Design the part in the base of a 13.8 kg measuring head that seats it on its tripod mount, in the same place every time. Heights run up from the head's underside. On the mount, three hardened pins, 5 mm across and 10 long, lie radially at 42 mm radius, at 105°, 225° and 345°, axes at -0.3 mm. They alone place the head. A draw bolt (12 mm shank; three lobes at the same angles, 20 mm across, 6 wide, 2.5 thick) enters, turns 45° and pulls down with 1,500 N, lobe undersides at 5.3 mm. The aluminium base is 122 mm across, at least 11 thick and solid beyond 47 mm radius. Avoid its 8 mm screw wells at 54.5 mm radius, every 60° from 0°, and a 20 mm plug at 36, 158°. Off the mount, the head stands on its rim. Dusty shops; 500 a year.

Three vees that point at the centre sit on the pins. That gives six contacts, just enough to fix the head. Each vee carries (1,500 + 135) / 3 = 545 N, or 385 N a flank, along a line about 9 mm long. Aluminium would dent there, so the plate is stainless 420, milled, hardened and ground. The 90° vees are relieved at the root for grinding.

Three lugs, 2.3 mm thick, stand in a 22 mm mouth. The bolt pulls on them, so its force runs through steel to the vees and not through the base. Their opening clears the bolt by 0.3 mm all round, which leaves the placing to the vees.

The outline is a star, whose 16 mm arms pass between the screw wells. Three M4 screws sit at 51.5 mm radius, where the base is solid. The underside lies 0.5 mm inside the rim, so the head never stands on it.

Pins, vees and lobes repeat every 120°, so the head can also seat a third of a turn to either side, and its horizontal angles are then 120° out. The plate alone can't tell the three seats apart, as the mount is the same at each. The designers of base and mount are therefore each asked for an engraved line on the side at 315°, 10 mm long, 0.5 wide and 0.3 deep. The base's runs up from its lower edge, the mount's down from its upper edge, and the two meet only in the right seat. The head can still be clamped in a wrong one, but the lines then stand 128 mm apart round the base, so whoever sets it down must line them up first. The plate needs no change for them, but until both are cut, the need for the same place every time is not met.

The model, in CadQuery:

```python
"""Coupling plate. Hardened, with a vee along each arm and three lugs in its mouth: the clamp's force passes from lugs to vees and leaves the base alone. z = 0 is the head's underside."""

import math
import cadquery as cq

CLEAR = {2: 2.2, 2.5: 2.7, 3: 3.4, 4: 4.5, 5: 5.5, 6: 6.6}
HEAD_BORE = 8  # round the head of an M4 screw
SEAT_PIN = (5, 10)
SEAT_TURNS = (105, 225, 345)
SEAT_GAP = 0.3
COUPLING_PLAY = 0.6  # round the draw bolt, on the diameter, so that the vees alone place the head
DRAW_THREAD = 12
LOBE_D = 20
LOBE_W = 6
LOBE_CORNER = 1.5
BASE_D = 122
COUPLING_Z, COUPLING_T, COUPLING_HUB, COUPLING_ARM, COUPLING_CORNER = 0.5, 7.8, 44, (57.5, 16), 6  # sunk in the underside, so that the head stands on its rim
COUPLING_SCREW_R, COUPLING_SCREW_Z, COUPLING_MOUTH, COUPLING_LEAD = 51.5, 5, 22, 1.5
LUG_SPAN, LUG_FILLET, VEE_RELIEF = (3, 5.3), 0.5, (2, 0.3)  # relief: width, and depth past the vee's root
COUPLING_TOP = COUPLING_Z + COUPLING_T
VEE_ROOT = SEAT_PIN[0] / math.sqrt(2) - SEAT_GAP


def circle_of(r, count, start=0):
    turns = [math.radians(start + 360 * k / count) for k in range(count)]
    return [(r * math.cos(a), r * math.sin(a)) for a in turns]


def turned(x, y, turn):
    a = math.radians(turn)
    return (x * math.cos(a) - y * math.sin(a), x * math.sin(a) + y * math.cos(a))


def star(z, hub_r, reach, width, round_ends=False):
    """A closed outline at height z: a round hub with an arm at each seat."""
    half = width / 2
    root = math.sqrt(hub_r**2 - half**2)
    side = math.sqrt(reach**2 - half**2) if round_ends else reach
    wire = cq.Workplane("XY", origin=(0, 0, z)).moveTo(*turned(root, -half, SEAT_TURNS[0]))
    for turn in SEAT_TURNS:
        wire = wire.lineTo(*turned(side, -half, turn))
        if round_ends:
            wire = wire.threePointArc(turned(reach, 0, turn), turned(side, half, turn))
        else:
            wire = wire.lineTo(*turned(side, half, turn))
        wire = wire.lineTo(*turned(root, half, turn))
        wire = wire.threePointArc(turned(hub_r, 0, turn + 60), turned(root, -half, turn + 120))
    return wire.close()


def wells(z, points, d, depth, corner):
    """Bores that start at a floor with a rounded corner at z; they run up, or down if depth is negative."""
    bores = cq.Workplane("XY", origin=(0, 0, z)).pushPoints(points).circle(d / 2).extrude(depth)
    return bores.faces("<Z" if depth > 0 else ">Z").edges().fillet(corner)


COUPLING_SCREWS = circle_of(COUPLING_SCREW_R, len(SEAT_TURNS), SEAT_TURNS[0])


def bayonet(height, play=0.0):
    """The draw bolt's three lobes as they lie when it enters, or with play the opening that passes them."""
    lobes = star(0, (DRAW_THREAD + play) / 2, (LOBE_D + play) / 2, LOBE_W + play, round_ends=True)
    return lobes.extrude(height).edges("|Z").fillet(LOBE_CORNER)


depth, (width, past) = VEE_ROOT - COUPLING_Z, VEE_RELIEF
vee = (
    cq.Workplane("YZ")
    .polyline([(depth, COUPLING_Z), (0, VEE_ROOT), (-depth, COUPLING_Z)])
    .close()
    .extrude(BASE_D / 2)
    .union(cq.Workplane("YZ").slot2D(2 * (VEE_ROOT + past), width, 90).extrude(BASE_D / 2))
)

plate = (
    star(COUPLING_Z, COUPLING_HUB / 2, *COUPLING_ARM)
    .extrude(COUPLING_T)
    .edges("|Z")
    .fillet(COUPLING_CORNER)
    .cut(bayonet(COUPLING_TOP, COUPLING_PLAY))
)
for z, way in zip(LUG_SPAN, (-1, 1)):
    plate = plate.cut(wells(z, [(0, 0)], COUPLING_MOUTH, way * COUPLING_T, LUG_FILLET))

# the mouth's lead-in, on the underside
plate = (
    plate.faces("<Z")
    .edges("%CIRCLE")
    .filter(lambda e: abs(e.radius() - COUPLING_MOUTH / 2) < 0.01)
    .chamfer(COUPLING_LEAD)
)

for turn in SEAT_TURNS:
    plate = plate.cut(vee.rotate((0, 0, 0), (0, 0, 1), turn))

screw_holes = (
    cq.Workplane("XY", origin=(0, 0, COUPLING_Z))
    .pushPoints(COUPLING_SCREWS)
    .circle(CLEAR[4] / 2)
    .extrude(COUPLING_T)
)
plate = plate.cut(screw_holes)
plate = plate.cut(wells(COUPLING_SCREW_Z, COUPLING_SCREWS, HEAD_BORE, -COUPLING_SCREW_Z, LUG_FILLET))

result = plate
```
